- Seat for the cleaning hatch of a 15-litre hydraulic oil tank.
- It sits on the outside of a 2 mm mild steel wall, 160 mm high, round an opening of 90 mm whose centre is 75 mm above the tank's underside.
- A flat cover, 5 mm thick, closes the hatch over a rubber sheet gasket that is squeezed to 1.7 mm. Both are cut to match this part.
- The oil stands above the opening, with a head of about 0.1 m. The joint must stay tight after many openings.
- Nothing that holds the cover may pierce the tank's wall.
- Yearly need: 60.

A 2 mm wall is too thin to hold threads and too soft to press a gasket evenly, so the seat is a thick ring, welded on.

It is 140 mm outside, which stays within the wall: its lowest point is 5 mm above the tank's underside. The bore repeats the 90 mm opening, and the flat land between is 25 mm wide. Six M6 holes stand on a circle of 116 mm, near the middle of that land, so almost 10 mm of unbroken gasket remains between each hole and the oil.

The 15 mm thickness follows from the screws. An M6 x 20 passes 5 mm of cover and 1.7 mm of gasket, and then has 13.3 mm in the thread. It ends 1.7 mm short of the tank's wall.

The outline is laser cut from S235 plate, and the holes are tapped right through before welding. Afterwards the wall closes their backs, and a tap, whose first 2 to 3 mm cut no full thread, would stop short of the 13.3 mm that the screws need. After welding, a tap is only run in again to clean the threads.

The seam between ring and wall is welded all round the bore, without a gap. Oil that crept behind the ring would reach the open backs of the holes and leak out along the screws, past the gasket.

The part in build123d (millimetres):

```python
"""Hatch ring."""

from math import cos, radians, sin
from build123d import *

HATCH_D = 140
HATCH_BORE = 90
HATCH_CIRCLE = 116
HATCH_RING_T = 15
CUT = Mode.SUBTRACT


def span(size):
    return tuple(sorted(size)) if isinstance(size, tuple) else (-size / 2, size / 2)


def polar(r, angle, about=(0, 0)):
    return about[0] + r * cos(radians(angle)), about[1] + r * sin(radians(angle))


def circle_of(d, count, start=0, about=(0, 0)):
    return [polar(d / 2, start + 360 * k / count, about) for k in range(count)]


def across(axis, size):
    """The sketch plane at the start of a span, for Y at its end, and the span's length."""
    low, high = span(size)
    return {"X": Plane.YZ.offset(low), "Y": Plane.XZ.offset(-high), "Z": Plane.XY.offset(low)}[axis], high - low


def boss(d, size, at=((0, 0),), axis="Z", mode=Mode.ADD):
    plane, length = across(axis, size)
    with Locations(*[plane.location * Pos(u, v, length / 2) for u, v in at]):
        Cylinder(d / 2, length, mode=mode)


def drill(d, size, at=((0, 0),), axis="Z"):
    boss(d, size, at, axis, CUT)


t = HATCH_RING_T
bore = HATCH_BORE
hole = 6

with BuildPart() as p:
    boss(HATCH_D, (0, t))
    if bore:
        drill(bore, (0, t))
    drill(hole, (0, t), circle_of(HATCH_CIRCLE, 6))

result = p.part
```
